Design the finger of a small parallel gripper; left and right fingers face each other, 400 a year in all.

The datum is the pin that joins the finger to its crank. A second pin, to a parallel link, lies 14 mm ahead and 6 mm toward the other finger. Crank and link pass on opposite sides of the finger, 3.4 mm apart. Each pin stands on the finger's face and is held by an M2 screw from the other side.

With the gripper shut, the crank pin is 13 mm from the middle plane, where the two rubber pads meet. A pad is 22 x 10 x 2 mm and is glued on. The tip may reach 35 to 45 mm ahead of the pin.

The jaws normally press with 4 N; one that blocks near shut may see 34 N. Wet and dusty objects.

Two thicknesses are needed: 10 mm at the front to back the pad, and something under 3.4 mm where crank and link pass. So I mill the finger from 6061-T6 bar, with a jaw 22 mm long and a 3.2 mm tongue behind it. The tongue lies in the middle of the thickness. Turned over, the same piece is the other finger, and one part number covers both.

The gripping face lies 11 mm from the crank pin, which with the 2 mm pad makes the 13 mm at which the pads meet. The tip is 40.5 mm ahead and 6 mm deep, slim enough to reach beside an object.

Both pin holes are 2.2 mm, close on the M2 screws, because the screws place the pins.

The tongue bends most at the link's pin. It is about 12 mm deep there, so 34 N at the pad's middle, 15.5 mm further on, gives 34 × 15.5 / 75 = 7 MPa in bending. The finger is tumbled and anodised.

CAD program (CadQuery, mm):

```python
"""Finger. A jaw with a tongue that lies between crank and link; x from the crank's pin, y away from the other finger, which is the same piece turned over."""

from math import acos, atan2, cos, degrees, hypot, radians, sin
import cadquery as cq

CLOSE_M2 = 2.2
SERVO_EAR_T = 2.5
SPACER_L = 10
SHEET_T = 2  # thickness of the gripper's tray
TRAY_Y = 12
GRIP_EAR_Z = 18.5
GRIP_HORN_Z = 36
GRIP_GEAR_Y = TRAY_Y - SPACER_L - SERVO_EAR_T - GRIP_EAR_Z + GRIP_HORN_Z
FINGER_GEAR_T = 3
LINK_T = 2.5
LINK_R = 3.5
LINK_OFFSET = (14, -6)
LINK_PLAY = 0.1
FINGER_L, FINGER_R, FINGER_FACE = 40.5, 4, 11  # from the crank's pin
FINGER_T = GRIP_GEAR_Y + FINGER_GEAR_T - TRAY_Y - SHEET_T - LINK_T - 3 * LINK_PLAY
JAW_L = 22
JAW_W = 6
JAW_H = 10


def polar(r, angle, about=(0, 0)):
    return about[0] + r * cos(radians(angle)), about[1] + r * sin(radians(angle))


def bearing_to(a, b):
    return degrees(atan2(b[1] - a[1], b[0] - a[0]))


def block(x, y, z):
    """A box between two values of x, of y and of z."""
    return (
        cq.Workplane("XY")
        .box(x[1] - x[0], y[1] - y[0], z[1] - z[0], centered=False)
        .translate((x[0], y[0], z[0]))
    )


def finger_blank():
    heel, tip = (LINK_OFFSET[0] - LINK_R, -FINGER_FACE), (FINGER_L, JAW_W - FINGER_FACE)
    inner = bearing_to((0, 0), heel) - degrees(acos(FINGER_R / hypot(*heel)))
    outer = bearing_to((0, 0), tip) + degrees(acos(FINGER_R / hypot(*tip)))
    middle = outer + (inner - outer) % 360 / 2
    return (
        cq.Workplane("XY")
        .moveTo(*polar(FINGER_R, inner))
        .lineTo(*heel)
        .lineTo(FINGER_L, -FINGER_FACE)
        .lineTo(*tip)
        .lineTo(*polar(FINGER_R, outer))
        .threePointArc(polar(FINGER_R, middle), polar(FINGER_R, inner))
        .close()
        .extrude(JAW_H / 2, both=True)
        .edges(
            cq.selectors.NearestToPointSelector((*heel, 0))
            + cq.selectors.NearestToPointSelector((*tip, 0))
        )
        .fillet(2)
    )


p = finger_blank()
for z in ((-JAW_H / 2, -FINGER_T / 2), (FINGER_T / 2, JAW_H / 2)):
    p = p.cut(block((-FINGER_R, FINGER_L - JAW_L), (-FINGER_FACE, FINGER_R), z))

pins = (
    cq.Workplane("XY")
    .pushPoints([(0, 0), LINK_OFFSET])
    .circle(CLOSE_M2 / 2)
    .extrude(JAW_H, both=True)
)

result = p.cut(pins)
```
